Two equal gears pass a palletizing arm's lift drive through an idler, one on the gearbox's output and one on the rack pinion's shaft. The same piece must serve both places, so 400 are needed a year.

Datum: the gear's end outside the gear case.

- Shaft: 32 mm, with a 10 x 8 mm key, round-ended, sunk 5 mm.
- The gear is clamped between a washer or sleeve at 0 and a shaft shoulder or a 6206 bearing's inner ring at 44 mm. Only the inner ring may be touched: keep within 39 mm across.
- A lip seal for a 50 mm track sits at 13 to 21 mm, and is pushed over from the end at 0.
- The gear case's room is 98 mm across, from 21 to 44 mm.
- The idler's axis is 88 mm away. Module 2, 20°, ratio 1:1, its teeth at 22.5 to 42.5 mm.
- Peak torque 165 N m, reversing; fluid grease.

The key decides the length. Inside the 23 mm room of the gear case, a round-ended key would have about 12 mm of straight flank. At 165 N m the shaft's surface carries 10.3 kN, which would press 286 MPa on that flank. The hub therefore runs out through the seal to the full 44 mm. A 40 mm key has 30 x 3 mm of flank in the hub and bears 115 MPa.

The same hub, 50 mm across, is ground as the seal's track. A 1.5 mm chamfer at its end lets the lip slide on unhurt. The keyway runs from end to end under the seal and would let grease out, so it is closed with sealant at assembly.

Ratio and distance give 44 teeth. They are 20 mm wide, to match the idler, and their tips clear the room by 3 mm. Beyond them a 1.5 mm boss, 38 mm across, touches only the bearing's inner ring. The keyway's floor lies 19.3 mm from the axis, 0.3 mm beyond the boss's edge, so the broach cuts right through the boss. At the full 39 mm it would leave a skin of at most 0.2 mm there, which could break off into the gears.

The gear is turned from 42CrMo4, broached and hobbed. The teeth are induction hardened, because they carry 165 / 0.044 = 3.75 kN.

The part in CadQuery (millimetres):

```python
"""Transfer gear. Its long hub gives the key its length, and is the seal's track."""

import math
import cadquery as cq

LEAD_IN = 0.5
COLLAR = 39  # that bears on the inner ring
MODULE, GEAR_FACE, GEAR_HUB, BACKLASH = 2, 20, 1.5, 0.12
IDLER_TEETH = 44
SHAFT_D = 32
HUB_SEAL, GEAR_HUB_L = (50, 72, 8), 21  # shaft, bore, width; a transfer gear's hub runs out through it
GEAR_W = GEAR_FACE + 2 * GEAR_HUB
SHAFT_KEY = (10, 8, 40, 5)  # DIN 6885


def polar(r, angle):
    return (r * math.cos(math.radians(angle)), r * math.sin(math.radians(angle)))


def toothed(count, z, face):
    """Involute teeth of 20 degrees, the first on +x."""
    pitch_r, angle = MODULE * count / 2, math.radians(20)
    base, root, tip = pitch_r * math.cos(angle), pitch_r - 1.25 * MODULE, pitch_r + MODULE

    def involute(a):
        return math.tan(a) - a

    def half(r):
        return math.degrees(
            (math.pi * MODULE / 2 - BACKLASH) / (2 * pitch_r) + involute(angle) - involute(math.acos(min(base / r, 1)))
        )

    middle = 0.55 * root + 0.45 * tip
    outline = cq.Workplane("XY", origin=(0, 0, z)).moveTo(*polar(root, -half(root)))
    for k in range(count):
        at = 360 * k / count
        if k:
            outline = outline.lineTo(*polar(root, at - half(root)))
        outline = (
            outline.threePointArc(polar(middle, at - half(middle)), polar(tip, at - half(tip)))
            .threePointArc(polar(tip, at), polar(tip, at + half(tip)))
            .threePointArc(polar(middle, at + half(middle)), polar(root, at + half(root)))
        )
    return outline.close().extrude(face)


TRANSFER_L = GEAR_HUB_L + GEAR_W
TRANSFER_TEETH, HUB_LEAD = (GEAR_HUB_L + GEAR_HUB, TRANSFER_L - GEAR_HUB), 1.5

r, boss_r = HUB_SEAL[0] / 2, (COLLAR - 1) / 2  # the keyway cuts right through the boss
hub = cq.Workplane("XY").circle(r).extrude(TRANSFER_TEETH[1]).faces("<Z").edges().chamfer(HUB_LEAD)
boss = cq.Workplane("XY").circle(boss_r).extrude(TRANSFER_L)
shaft = cq.Workplane("XY").circle(SHAFT_D / 2).extrude(TRANSFER_L)

key_w, key_h, _, key_depth = SHAFT_KEY
keyway = cq.Workplane("XY").box(
    SHAFT_D / 2 + key_h - key_depth + 0.3, key_w, TRANSFER_L, centered=(False, True, False)
)

gear = (
    toothed(IDLER_TEETH, TRANSFER_TEETH[0], GEAR_FACE)
    .union(hub)
    .union(boss)
    .cut(shaft)
    # a lead-in at each mouth of the bore
    .faces("<Z or >Z")
    .edges(cq.selectors.RadiusNthSelector(0))
    .chamfer(LEAD_IN)
    .cut(keyway)
)

result = gear
```
